- Holds up a six-axis desk arm; the arm's base drive turns on top of it.
- Datum: the deck, z = 0, on the arm's upright axis.
- Deck: eight tapped M5 holes on an 88 mm circle, threads from 5 mm down. Screws M5 x 16; 6 mm must engage.
- Drive's output face at z = 99: a disc 31 mm across with six M3 threads on a 20 mm circle, a 10 mm centring recess 2.3 deep, and a 3 mm dowel on the same circle, midway between two screws, standing out 2.5.
- M3 x 10 screws, of which 5 mm engage. They can come only from below.
- A link 47 mm wide turns 1 mm above the output face. At the drive's zero, two lines engraved on its sides stand at 90° and 180°, counted anticlockwise from the x axis as seen from above.
- Moments: 6.5 N m tilt from the stretched arm, 11 N m at peak, and 11 N m twist.
- Tilt may cost at most 0.1 mm at the cup, 378 mm out.
- Dry room. 100 a year.

Stiffness matters here, not strength. A column 47 mm outside and 38 inside has a second moment of area of 137,000 mm⁴. Under 6.5 N m it tilts by 6500 x 99 / (69,000 x 137,000) rad, which is 0.03 mm at the cup.

All main surfaces are round, so it is turned from aluminium 6061-T6 bar, and the holes are milled. The 38 mm bore runs up from below and stops 5 mm short of the top. That floor takes the M3 screws from inside and leaves them 5 mm of thread. A boss 9.96 mm across centres the drive, and a 3.02 mm hole takes the dowel.

The foot is 102 mm across and 10 thick. Counterbores leave 4.8 mm under the M5 heads. A 13 mm radius carries the column into the foot and ends 3 mm inside the counterbores. Lines engraved on foot and column mark the joint's zero. Both stand at 180°, straight under one of the link's two lines at zero. The link's other line must then stand at 90°; with that one over the marks instead, the joint is 90° off.

The part in build123d (millimetres):

```python
"""Pedestal."""

import math
from functools import cache
from build123d import *

SHOULDER_Z = 144  # the next joint's axis over the table
CROSS = 32  # from the point where two axes meet to each of their output faces
BODY = 47  # width of the column and of the link above it
PLAY = 0.04  # comes off the pilots between modules and links
LEAD_IN = 0.3
OUTPUT_PCD = 20
DOWEL_D = 3
DOWEL_ANGLE = 30
DOWEL_FREE = DOWEL_D + 0.02
PILOT_D, PILOT_H = 10, 2
OUTPUT_WALL = 5  # of the link, under the screws' heads
MARK, MARK_L = 0.25, 6  # the engraved zero marks: depth, and length on a tube
FOOT_D, FOOT_T, FOOT_PCD, ROOT_R, PEDESTAL_BORE, PEDESTAL_MARK = 102, 10, 88, 13, 38, 90  # the last is the column's mark, in degrees clockwise from -y
BASE_T = 8
FACING_T = 5
DECK = BASE_T + FACING_T
M5_SINK = 5.2
CLEAR = {1.6: 1.8, 2: 2.4, 2.5: 2.9, 3: 3.4, 4: 4.5, 5: 5.5}  # clearance holes
SINK = {1.6: 3.3, 2.5: 4.8, 3: 6, 5: 9}  # counterbores
DOWN = (Align.CENTER, Align.CENTER, Align.MAX)


def polar(r, angles):
    return [(r * math.cos(math.radians(a)), r * math.sin(math.radians(a))) for a in angles]


SIX = range(0, 360, 60)
OUTPUT_HOLES = polar(OUTPUT_PCD / 2, SIX)
DOWEL_AT = polar(OUTPUT_PCD / 2, [DOWEL_ANGLE])
FOOT_HOLES = polar(FOOT_PCD / 2, range(0, 360, 45))
C = LEAD_IN
PEDESTAL_H = SHOULDER_Z - CROSS - DECK
PEDESTAL_IN = [(PEDESTAL_BORE, 0), (PEDESTAL_BORE, PEDESTAL_H - OUTPUT_WALL), (0, PEDESTAL_H - OUTPUT_WALL)]
PILOT = [(PILOT_D - PLAY, 0), (PILOT_D - PLAY, PILOT_H, C)]
PEDESTAL_OUT = [(FOOT_D, 0), (FOOT_D, FOOT_T, 0.5), (BODY, FOOT_T), (BODY, PEDESTAL_H, C)]


def outline(points):
    """A closed outline of (diameter, z[, chamfer]) as (radius, z), with its chamfers cut."""
    flat = [Vector(p[0] / 2, p[1]) for p in points]
    out = []
    for k, p in enumerate(points):
        ways = [(flat[j % len(flat)] - flat[k]).normalized() * p[2] for j in (k - 1, k + 1)] if len(p) > 2 else [Vector()]
        out += [((flat[k] + w).X, (flat[k] + w).Y) for w in ways]
    return out


def section(outside, inside=None):
    """Half section of a turned piece; without an inside it is solid."""
    inside = inside or [(0, outside[0][1]), (0, outside[-1][1])]
    with BuildSketch(Plane.XZ) as sketch:
        with BuildLine():
            Polyline(outline(outside + inside[::-1]), close=True)
        make_face()
    return sketch.sketch


def holes(places, z, d, depth, point=False):
    """Holes in the piece being built, from the face at z: downward, or upward if depth is negative."""
    tip = math.copysign(0.3 * d, depth) * point
    tool = Solid.revolve(section(sorted([(d, z), (d, z - depth)], key=lambda p: p[1]), sorted([(0, z), (0, z - depth - tip)], key=lambda p: p[1])).face(), 360, Axis.Z)
    with Locations(*places):
        add(tool, mode=Mode.SUBTRACT)


def mark(start, end, outward):
    """An engraved zero mark in the piece being built."""
    run = Vector(end) - Vector(start)
    plane = Plane(origin=start, x_dir=outward, z_dir=run)
    vee = Face(Wire.make_polygon([plane.from_local_coords(p) for p in ((-MARK, 0), (MARK, 2 * MARK), (MARK, -2 * MARK))]))
    add(Solid.extrude(vee, run), mode=Mode.SUBTRACT)


@cache
def output_holes(wall):
    """Six screw holes and the dowel's hole through a link's wall, which lies under z = 0."""
    with BuildPart() as room:
        with Locations(*OUTPUT_HOLES):
            Cylinder(CLEAR[3] / 2, wall, align=DOWN)
        if wall > OUTPUT_WALL:
            with Locations(*[(x, y, -OUTPUT_WALL) for x, y in OUTPUT_HOLES]):
                Cylinder(SINK[3] / 2, wall - OUTPUT_WALL, align=DOWN)
        with Locations(*DOWEL_AT):
            Cylinder(DOWEL_FREE / 2, wall, align=DOWN)
    return room.part


@cache
def pilot():
    with BuildPart() as boss:
        revolve(section(PILOT))
    return boss.part


r = BODY / 2
with BuildPart() as part:
    revolve(section(PEDESTAL_OUT, PEDESTAL_IN + [(0, PEDESTAL_H)]))  # hollow
    fillet(part.edges().filter_by(lambda e: e.geom_type == GeomType.CIRCLE and abs(e.radius - r) < 0.01).sort_by(Axis.Z)[0], ROOT_R)
    holes(FOOT_HOLES, FOOT_T, CLEAR[5], FOOT_T)
    holes(FOOT_HOLES, FOOT_T, SINK[5], M5_SINK)
    with Locations((0, 0, PEDESTAL_H)):
        add(pilot())
        add(output_holes(OUTPUT_WALL), mode=Mode.SUBTRACT)
    mark((-FOOT_D / 2, 0, 0), (-FOOT_D / 2, 0, FOOT_T), (-1, 0, 0))  # like the column's, under the link's line at zero
    (x, y), = polar(r, [-90 - PEDESTAL_MARK])
    mark((x, y, PEDESTAL_H - MARK_L), (x, y, PEDESTAL_H), (x, y, 0))

result = part.part
```
